A hatch in the sloping foredeck of an uncrewed boat needs a rim that is welded on the 4 mm aluminium deck and seals the lid to IP67. The lid is a 4 mm aluminium sheet 600 mm long, 630 wide aft and 560 forward, and a solar panel covers it to within 22 mm of its edge. The deck's opening is 520 mm long and narrows from 545 to 485. The seal is closed-cell foam, 9 wide and 6 thick, to be squeezed by a third. Instruments pass through the hatch, so the opening should stay as large as the deck's allows. Spray and green water wash over it. One per boat, 24 a year.

The rim is a flat frame of 5052 aluminium, the same metal as the deck it is welded to. It is laser cut from 12 mm plate to the lid's outline and 35 mm wide, which leaves an opening 530 mm long, just clear of the deck's.

A groove 10 mm wide and 4 deep is milled 22 mm in from the edge. The 6 mm foam stands 2 mm proud, so the lid bottoms on metal once the foam is squeezed by a third, however hard the screws are pulled.

Sixteen M6 threads lie 13 mm from the edge, in the strip that the solar panel leaves free, and no more than about 150 mm apart so that the thin lid stays down between them. They are outside the seal, and their lower ends are shut by the deck, so a wet thread leads nowhere.

CAD program (FreeCAD, mm):

```python
"""Fore coaming."""

import FreeCAD as App
import Part
from FreeCAD import Vector

HATCH_L = 810
HATCH_W = 850
HATCH_R = 12
FORE_HATCH_L = 600
FORE_HATCH_AFT_W = 630
FORE_HATCH_FORE_W = 560
COAMING_W = 35
COAMING_T = 12
LID_SCREW_EDGE = 13
GROOVE_INSET = 22
GROOVE_W = 10
GROOVE_DEEP = 4
HATCH_SCREWS, FORE_HATCH_SCREWS = 5, 4  # to a side


def hatch_outline(inset, fore=False):
    """Corners of a hatch, so far inside its rim."""
    if not fore:
        return [(i * (HATCH_L / 2 - inset), j * (HATCH_W / 2 - inset)) for i, j in ((-1, -1), (1, -1), (1, 1), (-1, 1))]
    half = lambda x: (FORE_HATCH_AFT_W + FORE_HATCH_FORE_W) / 4 + x * (FORE_HATCH_FORE_W - FORE_HATCH_AFT_W) / (2 * FORE_HATCH_L) - inset
    end = FORE_HATCH_L / 2 - inset
    return [(i * end, j * half(i * end)) for i, j in ((-1, -1), (1, -1), (1, 1), (-1, 1))]


def hatch_block(inset, height, fore=False, radius=HATCH_R):
    points = [Vector(x, y, 0) for x, y in hatch_outline(inset, fore)]
    block = Part.Face(Part.makePolygon(points + points[:1])).extrude(Vector(0, 0, height))
    corners = [e for e in block.Edges if e.BoundBox.ZLength > height / 2]
    return block.makeFillet(radius, corners)


def seal_band(width, height, fore=False):
    """A band along the middle of a coaming's groove."""
    middle = GROOVE_INSET + GROOVE_W / 2
    outer, inner = (hatch_block(middle - k * width / 2, height, fore, HATCH_R + (GROOVE_W + k * width) / 2) for k in (1, -1))
    return outer.cut(inner)


def hatch_screws(fore=False):
    points, count = hatch_outline(LID_SCREW_EDGE, fore), FORE_HATCH_SCREWS if fore else HATCH_SCREWS
    return [(a[0] + (b[0] - a[0]) * k / count, a[1] + (b[1] - a[1]) * k / count) for a, b in zip(points, points[1:] + points[:1]) for k in range(count)]


fore = True

rim, opening = hatch_block(0, COAMING_T, fore), hatch_block(COAMING_W, COAMING_T, fore)
groove = seal_band(GROOVE_W, GROOVE_DEEP, fore).translated(Vector(0, 0, COAMING_T - GROOVE_DEEP))
frame = rim.cut(opening).cut(groove)
for x, y in hatch_screws(fore):
    frame = frame.cut(Part.makeCylinder(6 / 2, COAMING_T, Vector(x, y, 0)))

result = frame
Part.show(result)
```
